When a filing cabinet's lower drawer is pulled, this follower must raise a lock bar by 8 mm, and let it fall again as the drawer shuts. It mounts on a flat steel ear of the bar, which has two 4.2 mm holes. The datum is the top front end of the drawer's striker, a steel rail 12 mm high with a 30° bevel, 4 mm deep, at both ends. The holes are 6.5 mm behind the datum, 16 and 32 mm up. The rail lies 4.65 to 10.65 mm from the ear's face, and the drawer wall follows directly. The drawer front is 22.5 mm ahead of the datum, and a guide begins 20 mm behind. A drawer put in from the front must also lift the bar. If the other drawer is open the bar is held down, and someone may pull with 200 N. 20,000 a year.

The rail rubs on this piece at every opening, so it is acetal, which slides on steel without grease, and it is injection moulded.

A 3 mm plate, 33 × 50 mm, takes the two rivets. A 6 mm rib on it reaches over the rail, overlaps it by 4.35 mm and stays 1.65 mm off the drawer wall. The rib's underside has a 30° slope that starts 0.4 mm from the rail's bevel, a flat foot about 2.5 mm long, 8 mm below the datum, and a second 30° slope at the front for putting the drawer in.

With friction at 0.28, the pull is tan(30° + 15.6°) = 1.02 times the lifted force. At 45° it would be 1.78 times. When the bar is held down, a 200 N pull pushes up with about 195 N at this friction, and with more on a slicker rail: up to 200 / tan 30° = 346 N with no friction at all.

The rib is cored from the ear's side to walls of about 2.5 mm, to avoid sinks on the slopes, and has 1° of draft.

The model, in CadQuery:

```python
"""Ramp block."""

from math import radians, tan
import cadquery as cq

RIVET_HOLE = 4.2
BEVEL = 4
RAMP_GAP = 0.4
LIFT = 8
RAMP = 30
BLOCK_REAR, BLOCK_FRONT, BLOCK_RIVET_X, BLOCK_LAP, BLOCK_FLAT = -13, 20, -6.5, 4, 3  # forward from the rail's front end; the lap runs back from it, and the flat is the foot's length before its corners are rounded
BLOCK_TOP, BLOCK_FOOT, BLOCK_RIVETS = 39, -11, [16, 32]  # from the rail's top
BLOCK_T, BLOCK_RIB, BLOCK_WALL = 3, 6, 2.5

slope, top = tan(radians(RAMP)), 5
heel = RAMP_GAP + (LIFT - BEVEL) / slope
toe = heel + BLOCK_FLAT

block = (
    cq.Workplane("XY", origin=(BLOCK_REAR, BLOCK_FOOT, 0))
    .box(BLOCK_FRONT - BLOCK_REAR, BLOCK_TOP - BLOCK_FOOT, BLOCK_T, centered=False)
    .edges("|Z").fillet(1)
    .faces(">Z").workplane(origin=(0, 0, 0))
    .pushPoints([(BLOCK_RIVET_X, z) for z in BLOCK_RIVETS])
    .hole(RIVET_HOLE)
)

# the rear slope lifts the bar, the front one lets a drawer be put in
profile = [
    (-BLOCK_LAP, (heel + BLOCK_LAP) * slope - LIFT),
    (heel, -LIFT),
    (toe, -LIFT),
    (BLOCK_FRONT, (BLOCK_FRONT - toe) * slope - LIFT),
    (BLOCK_FRONT, top),
    (-BLOCK_LAP, top),
]
ramp = (
    cq.Workplane("XY", origin=(0, 0, BLOCK_T))
    .placeSketch(cq.Sketch().polygon([*profile, profile[0]]).vertices().fillet(1))
    .extrude(BLOCK_RIB, taper=1)
)
core = (
    cq.Workplane("XY")
    .polyline(profile).close()
    .offset2D(-BLOCK_WALL)
    .extrude(BLOCK_T + BLOCK_RIB - BLOCK_WALL, taper=1)
)

result = block.union(ramp).cut(core)  # cored from behind
```
